Side member of a robot's lower carriage, 120 a year. It stands upright against two ribs and carries a handle and two latches. Y runs lengthwise from its middle, Z up from the ground, in mm.

Ribs: M4 screws at (±30,46.5) and (±30,56); latches sweep over their heads' side. Latch pivots, M4: (±93,44). Strip guides, M4: (±101.5,62), (±101.5,75); they lie on the outer face from Y ±95 to ±131. Handle, M3: (±70,49). A 5 mm locking pin in each latch drops into this member at (±72,75).

Each latch is a flat lever that swings against the member's outer face. Its pin at (±88,74) is pulled upward by up to 262 N, about 17 mm outside that face, which tips the lever's top inward. From the ribs' ends outward, 6.2 mm are free before the latches need the room. Dry outdoor use.

All the neighbours meet a flat plate, so the outline is laser-cut from 6061-T6 and the holes are drilled in one jig. At 6 mm it fits the 6.2 mm of room and gives the M4 threads one and a half diameters.

The latch load sets the shape. 262 N × 17 mm = 4.5 N m tips each lever's top against the plate, so the ends rise to Z 84, which is 10 mm above the pins. With the pivot 40 mm lower, the top edge takes about 110 N. Between the latches nothing leans on the plate, and it drops to Z 63. The length of 262 mm backs the guides out to their ends, 29.5 mm past their screws.

The rib screws are countersunk, so the latches' face stays flat. The locking holes are 6 mm for 5 mm pins, which then drop in without exact alignment.

The part in build123d (millimetres):

```python
"""Carriage rail. Carries the handle, and at each end a latch and a guide; a loaded latch leans on its high end.

Drawn flat: x here is the brief's Y, and y its Z. The face at z = 0 lies on the ribs, and the latches swing against the one at z = 6."""

from build123d import *

LEAD_IN = 0.4
RIB_Y = 30
RIB_SCREW_Z = (46.5, 56)
RAIL_X, RAIL_Y, RAIL_Z, RAIL_WAIST = (99, 105), 131, (37, 63, 84), (54, 66)  # bottom, top of the middle and top of the ends
HANDLE_Z = 49
HANDLE_SCREW_Y = 70
LATCH_PIVOT = (93, 44)
LOCK_AT, LOCK_HOLE = (72, 75), 6
GUIDE_SCREWS = [(101.5, 62), (101.5, 75)]
CLEARANCE = {3: 3.4, 4: 4.5, 5: 5.5, 6: 6.6}
SINK = {3: 6.72, 4: 8.96}  # countersunk heads
UP = (0, 0, 1)
DOWN = (0, 0, -1)


def pairs(points):
    """Each point, and its mirror image in the first coordinate."""
    return [(s * p[0], *p[1:]) for p in points for s in (-1, 1)]


def mirrored(half):
    """A closed outline from its right half."""
    return list(half) + [(-p[0], *p[1:]) for p in reversed(half) if p[0]]


def outline(points):
    """A face through (u, v) corners; a third number rounds that corner."""
    with BuildSketch(mode=Mode.PRIVATE) as sketch:
        turning = sum(a[0] * b[1] - b[0] * a[1] for a, b in zip(points, [*points[1:], points[0]]))
        Polygon(*[p[:2] for p in (points if turning > 0 else points[::-1])], align=None)
        for u, v, radius in (p for p in points if len(p) > 2 and p[2]):
            fillet(sketch.vertices().sort_by_distance((u, v, 0))[0], radius)
    return sketch.sketch


def at(point, way=(0, 0, 1), across=None):
    """The place of a piece whose own z points that way."""
    return Location(Plane(point, x_dir=across, z_dir=way))


def plate(corners, thickness, holes=(), slots=(), bores=()):
    """A flat piece. Holes are (u, v, d), and so are bores, which are reamed and have a lead-in on both faces; slots are (u, v, d, length between centres, angle)."""
    with BuildPart() as flat:
        with BuildSketch():
            add(outline(corners) if isinstance(corners, list) else corners)
            for u, v, d in holes:
                with Locations((u, v)):
                    Circle(d / 2, mode=Mode.SUBTRACT)
            for u, v, d, length, angle in slots:
                with Locations((u, v)):
                    SlotCenterToCenter(length, d, rotation=angle, mode=Mode.SUBTRACT)
        extrude(amount=thickness)
        for u, v, d in bores:
            with Locations(at((u, v, thickness), UP), at((u, v, 0), DOWN)):
                CounterSinkHole(d / 2, d / 2 + LEAD_IN, counter_sink_angle=90)
    return flat.part


RAIL_T = RAIL_X[1] - RAIL_X[0]
RAIL_SUNK = pairs([(RIB_Y, z) for z in RIB_SCREW_Z])
RAIL_THREADS = pairs([(*p, 4) for p in [LATCH_PIVOT, *GUIDE_SCREWS]] + [(HANDLE_SCREW_Y, HANDLE_Z, 3)])
LOCK_HOLES = pairs([(*LOCK_AT, LOCK_HOLE)])

low, middle, high = RAIL_Z
with BuildPart() as rail:
    add(plate(mirrored([(RAIL_Y, low, 3), (RAIL_Y, high, 3), (RAIL_WAIST[1], high, 4), (RAIL_WAIST[0], middle, 8)]), RAIL_T, RAIL_THREADS + LOCK_HOLES))
    with Locations(*[(*p, RAIL_T) for p in RAIL_SUNK]):
        CounterSinkHole(CLEARANCE[4] / 2, SINK[4] / 2, counter_sink_angle=90)

result = rail.part
```
